- A machine stands on the thin sheet lid of an electronics case. This part carries the lid under the machine's two rear feet.
- Span: 441 mm between the inner faces of the side panels. One M3 countersunk screw comes through each panel, 9 mm below the lid's outer face.
- Lid: 1.5 mm sheet, which must lie on the part; two M3 x 8 screws enter from above, 90 mm to each side of the middle.
- Load: the feet stand 103 mm to each side of the middle. At worst they carry the whole machine and the hand's push, 175 N together.
- Sag under the feet: about 1 mm at most.
- Indoors, dry, out of sight. 25 a year.

This is a simple beam with two loads of 88 N, each 117.5 mm from its support: 10.3 Nm in the middle part. Flat 6061-T6 bar of 10 x 15 mm, sawn to 441 mm, needs only drilling and tapping.

It stands on edge. With 15 mm upright it sags 0.9 mm under the feet; laid flat it would sag 2.25 times as much. The lid's threads lie where the bending is greatest. Counting only the 7 mm of width left beside an M3 thread, the stress is 10,300 / 262 = 39 MPa, far below the alloy's yield.

The end threads sit in the middle of the section, 7.5 mm below the beam's top, which puts that top exactly against the lid's underside. They are 7 mm deep. The lid's threads are 7.5 mm deep, enough for an M3 x 8 screw through the sheet.

The model, in build123d:

```python
"""Deck beam."""

from collections import namedtuple
from math import radians, tan
from build123d import *

PITCH = {2: 0.4, 2.5: 0.45, 3: 0.5, 4: 0.7, 5: 0.8, 6: 1.0, 8: 1.25}
POINT = 118
DOWN = (0, 0, -1)
FROM_ZERO = (Align.CENTER, Align.CENTER, Align.MIN)
Drilling = namedtuple("Drilling", "at along d depth through finish size reach sink bore", defaults=(True, None, 0, 0, 0, None))


def tapped(at, along, m, length, through=False, bore=None):
    return Drilling(at, along, round(m - PITCH[m], 2), length if through else round(length + 3 * PITCH[m], 1), through, "tap", m, length, bore=bore)


def drill(holes):
    """Cuts a list of holes into the part that is being built."""
    for h in holes:
        with Locations(Plane(h.at, z_dir=h.along)):
            if h.finish:
                Cylinder(h.size / 2, h.reach, align=FROM_ZERO, mode=Mode.SUBTRACT)
            if not (h.finish and h.through):
                Cylinder(h.d / 2, h.depth, align=FROM_ZERO, mode=Mode.SUBTRACT)
            if h.sink:
                Cone(h.sink / 2, 0, h.sink / 2, align=FROM_ZERO, mode=Mode.SUBTRACT)
            if h.bore:
                Cylinder(h.bore[0] / 2, h.bore[1], align=FROM_ZERO, mode=Mode.SUBTRACT)
            if not h.through:
                with Locations((0, 0, h.depth)):
                    Cone(h.d / 2, 0, h.d / 2 / tan(radians(POINT / 2)), align=FROM_ZERO, mode=Mode.SUBTRACT)


CASE_W = 449
COVER_T = 1.5
SIDE_T = 2.5
RAIL_COVER_X = (-90, 90)
BEAM_W = 10
BEAM_H = 15
POST_CORE = COVER_T + SIDE_T
BEAM_L = CASE_W - 2 * POST_CORE
BEAM_HOLES = ([tapped((s * BEAM_L / 2, 0, 0), (-s, 0, 0), 3, 7) for s in (-1, 1)]
              + [tapped((x, 0, BEAM_H / 2), DOWN, 3, 7.5) for x in RAIL_COVER_X])

with BuildPart() as beam:
    Box(BEAM_L, BEAM_W, BEAM_H)
    drill(BEAM_HOLES)

result = beam.part
```
